Hung on a 6 mm drive pin that circles at 3 mm radius, the left front leg of a 360 g walking toy is steered by a fixed 6 mm post 11 mm above the circle's centre. From the pin's axis, with y outward from the middle of the 3.35 mm room on pin and post, the sole stands 39 mm below; 8 to 16 mm below, the leg passes a belly slot open from y -2.95 to 1.9, and 11 mm forward and back from the circle's centre. A soft sleeve, 15.6 mm wide with 1.5 mm walls and a 1.8 mm inward lip at its lower edge, covers the paw from 4.6 to 20 mm above the sole, centred on y 2.5, and must hold a 90 N pull; the sole may be pushed up with 40 N, indoors, on 100,000 legs a year.

Pin and post together make the step, so the leg needs only a 6.2 mm hole and, above it, a slot 6.2 mm wide and 12.4 mm long for the post's 6 mm of travel. With the pin to one side the leg leans 15.3 degrees, which carries the sole 13.3 mm forward or back.

It is an ABS injection moulding round a 3 mm blade. A pad on the inner face thickens the shank to 4.1 mm inside the 4.85 mm slot, so a leg that is pushed sideways leans on the slot's edges.

The paw stands 2.5 mm outside the blade, so a 40 N push also bends it. Just above the pad that gives 100 / 14 + 40 / 28 = 8.6 MPa.

Ribs fill the sleeve slightly tight. A groove over the sole's plate takes its lip, and a bond helps to hold the pull. The sole is rounded to 12 mm radius, so it rolls as the leg leans.

CAD program (build123d, mm):

```python
"""Left front leg."""

import bisect
import functools
import math
from build123d import *
from build123d.topology.shape_core import SkipClean

PAW_OUTLINE = [(-10.3, 8), (-10, 17), (-9, 27), (-1, 31), (7, 27), (7, 19), (8.3, 14.5), (11.3, 11.3), (13.3, 6.8), (12, 1), (1.5, -3), (-9, 0.5)]  # z from the sole
PAW_HALF, SLEEVE_WALL, SLEEVE_TOP = 7.8, 1.5, 20
SOLE_R, SOLE_HEIGHT, SOLE_WIDTH, SOLE_PLATE, SOLE_INSET = 12, 3.4, 9, 1.2, 0.9
SLEEVE_LOW, SLEEVE_LIP = SOLE_HEIGHT + SOLE_PLATE, 1.8
PAW_RIBS = (SLEEVE_LOW + SLEEVE_WALL + 0.1, 9.8, 13.6, 17.4)
THROW, LEVER = 3, 11
LEG_LENGTH = 39
LEG_THICK = 3
SHANK = 7.4
LEG_EYE = 11
SLOT_EYE = 13
PIN_EYE = 9.4
SHANK_PAD, PAD_TOP, SHANK_WAIST = 1.1, -5.5, -12  # a leg that is pushed sideways leans on an edge of the belly slot
SHANK_RIBS = ((-3.3, -1), (1, 3.3))
PAW_OUT = 2.5  # the paws stand further out than the blades, so that the toy's battery door and cells pass between left and right paws
POST_D = 6
PLAY = 0.2
LEG_ARM = 8.3
ARM_THICK = 1.6
ROD_HOLE = 1.5
DRAFT = 1
PIN_DRAFT = 0.6
CUT, ALL = Mode.SUBTRACT, Mode.INTERSECT


def sin(degrees):
    return math.sin(math.radians(degrees))


def cos(degrees):
    return math.cos(math.radians(degrees))


def tan(degrees):
    return math.tan(math.radians(degrees))


def rod(at, d, y0, y1, draft=0):
    """A round pin or hole along y at (x, z), d across at y0; it narrows toward y1 by the draft."""
    plane, length = Plane((at[0], y0, at[1]), x_dir=(0.6, 0, 0.8), z_dir=(0, y1 - y0, 0)), abs(y1 - y0)
    return Solid.make_cone(d / 2, d / 2 - length * tan(draft), length, plane) if draft else Solid.make_cylinder(d / 2, length, plane)


def slab(points, y0, y1, draft=0):
    """A side outline drawn out from y0 to y1; it narrows on the way by the draft."""
    with BuildPart() as part:
        face = Face(Wire.make_polygon([(x, y0, z) for x, z in points]))
        extrude(face if face.normal_at().Y * (y1 - y0) > 0 else -face, abs(y1 - y0), taper=draft)
    return part.part


def corners(x0, x1, z0, z1):
    return [(x0, z0), (x1, z0), (x1, z1), (x0, z1)]


def beyond(plane, offset=0, draft=DRAFT):
    """All that lies past a plane which runs along y; on the left half the plane leans in by the draft."""
    leaning = Plane(plane.origin + plane.z_dir * offset, x_dir=plane.x_dir, z_dir=plane.z_dir * cos(draft) + Vector(0, sin(draft), 0))
    return Solid.make_box(300, 300, 150, Plane((-150, -150, 0))).moved(leaning.location)


def level(z):
    return Plane.XY.offset(z)


def both_sides(half):
    with SkipClean():
        return half.fuse(half.mirror(Plane.XZ))


class Form:
    """A plump body. Its side outline shrinks toward a centre as y runs out to half; plan and front say how full it is from above and from the front (2: an ellipse)."""

    def __init__(self, outline, centre, half, plan, front):
        self.curve = Edge.make_spline([Vector(x, 0, z) for x, z in outline], periodic=True)
        self.centre, self.half, self.plan, self.front = Vector(centre[0], 0, centre[1]), half, plan, front
        self.reach = sorted((math.atan2(p.Z, p.X), p.length) for p in self.outline(0, 360))

    @functools.cache
    def outline(self, inset, count):
        spots = [(self.curve.position_at(k / count), self.curve.tangent_at(k / count)) for k in range(count)]
        return [p - self.centre + Vector(t.Z, 0, -t.X) * inset for p, t in spots]

    def shrink(self, y):
        """The outline's scale in x and z at a share y of the half width, with draft from the middle plane."""
        return [(1 - y**n) ** (1 / n) * (1 - 0.025 * y) for n in (self.plan, self.front)]

    def section(self, latitude, inset, count):
        n = (self.plan + self.front) / 2
        y = sin(latitude) / (cos(latitude) ** n + sin(latitude) ** n) ** (1 / n)
        along, up = self.shrink(y)
        return [self.centre + Vector(p.X * along, y * (self.half - inset), p.Z * up) for p in self.outline(inset, count)]

    @functools.cache
    def solid(self, inset=0):
        """The left half, lofted through its sections, inset all round."""
        sections = [self.section(latitude, inset, 36) for latitude in range(0, 85, 6)]
        return Solid.make_loft([Wire([Edge.make_spline(s, periodic=True, parameters=list(range(37)))]) for s in sections])

    def holds(self, p, margin=0):
        y = abs(p.Y) / (self.half + margin)
        if y >= 1:
            return False
        along, up = self.shrink(y)
        x, z = (p.X - self.centre.X) / along, (p.Z - self.centre.Z) / up
        k = min(bisect.bisect(self.reach, (math.atan2(z, x), 0)), len(self.reach) - 1)
        return math.hypot(x, z) < self.reach[k][1] + margin

    @functools.cache
    def spots(self, step=0.7):
        """Points with their normals, close together all over the left half."""
        count, levels = round(self.curve.length / step), round(self.curve.length / 4 / step)
        rings = [self.section(89 * k / levels, 0, count) for k in range(levels + 1)]
        return [(p, (ring[k - 1] - ring[(k + 1) % count]).cross(below[k] - above[k]).normalized()) for below, ring, above in zip(rings, rings[1:], rings[2:]) for k, p in enumerate(ring)]


PAW = Form(PAW_OUTLINE, (-0.5, 12), PAW_HALF, 2.4, 6)


@functools.cache
def paw_core():
    """Blade and ribs that fill the sleeve a little tight, on a plate and a rounded sole; z from the sole."""
    with BuildPart() as half:
        add(slab(corners(-15, 15, PAW_RIBS[0], SLEEVE_TOP + 0.4), 0, LEG_THICK / 2))
        add([slab(corners(-15, 15, z, z + 1.5), LEG_THICK / 2, PAW_HALF, DRAFT) for z in PAW_RIBS])
        add([slab(corners(*x, PAW_RIBS[2] + 0.4, SLEEVE_TOP + 0.4), LEG_THICK / 2, PAW_HALF, PIN_DRAFT) for x in SHANK_RIBS])
        add(PAW.solid(SLEEVE_WALL - 0.15), mode=ALL)
        add(slab(corners(-15, 15, SLEEVE_LOW - 0.5, PAW_RIBS[0] + 0.5), 0, LEG_THICK / 2) & PAW.solid(SLEEVE_WALL + SLEEVE_LIP))  # the groove for the sleeve's lip
        add((slab(corners(-15, 15, SOLE_HEIGHT, SLEEVE_LOW), 0, LEG_THICK / 2) + slab(corners(-15, 15, SOLE_HEIGHT, SLEEVE_LOW), LEG_THICK / 2, PAW_HALF, PIN_DRAFT)) & PAW.solid(SOLE_INSET))
    with BuildPart() as sole:
        add(rod((0, SOLE_R), 2 * SOLE_R, 0, SOLE_WIDTH / 2, DRAFT))
        fillet(sole.edges().filter_by(GeomType.CIRCLE).sort_by(Axis.Y)[-1], 2.2)
        add(beyond(level(SOLE_HEIGHT + 0.3), draft=PIN_DRAFT), mode=CUT)
    return both_sides(half.part + sole.part).clean().translate((0, PAW_OUT, -LEG_LENGTH))


rear = False
left = True

low = SLEEVE_TOP - LEG_LENGTH
with BuildPart() as part:
    with BuildSketch(Plane.XZ):
        Polygon((-LEG_EYE / 2, 0), (-SHANK / 2, SHANK_WAIST), (-SHANK / 2, low - 2), (SHANK / 2, low - 2), (SHANK / 2, SHANK_WAIST), (LEG_EYE / 2, 0), align=None)
        Circle(LEG_EYE / 2)
        if rear:  # lever with a hole for the link's pin
            Polygon((LEG_EYE / 2, 0), (PIN_EYE / 2, LEVER), (-PIN_EYE / 2, LEVER), (-LEG_EYE / 2, 0), align=None)
            with Locations((0, LEVER)):
                Circle(PIN_EYE / 2)
                Circle((POST_D + PLAY) / 2, mode=CUT)
        else:  # slot for the hip post, with stout sides
            with Locations((0, LEVER / 2)):
                Rectangle(LEG_EYE, LEVER)
            with Locations((0, LEVER + THROW)):
                Circle(PIN_EYE / 2)
            with Locations((0, LEVER)):
                Circle(SLOT_EYE / 2)
                SlotCenterToCenter(2 * THROW + PLAY, POST_D + PLAY, rotation=90, mode=CUT)
        Circle((POST_D + PLAY) / 2, mode=CUT)
    extrude(amount=LEG_THICK / 2, both=True)
    if rear and left:  # arm for the tail rod, thin so that the rod's hook can tilt in it
        with BuildSketch(Plane.XZ.offset(-LEG_THICK / 2)):
            with Locations((-LEG_ARM / 2, 0)):
                SlotCenterToCenter(LEG_ARM, 4.6)
            with Locations((-LEG_ARM, 0)):
                Circle(ROD_HOLE / 2 + 0.05, mode=CUT)
            Circle((POST_D + PLAY) / 2, mode=CUT)
        extrude(amount=ARM_THICK)
    add(slab(corners(0.05 - SHANK / 2, SHANK / 2 - 0.05, low + 0.1, PAD_TOP), -LEG_THICK / 2, -LEG_THICK / 2 - SHANK_PAD, DRAFT))
    add(paw_core())
    if not left:
        mirror(about=Plane.XZ, mode=Mode.REPLACE)

result = part.part
```
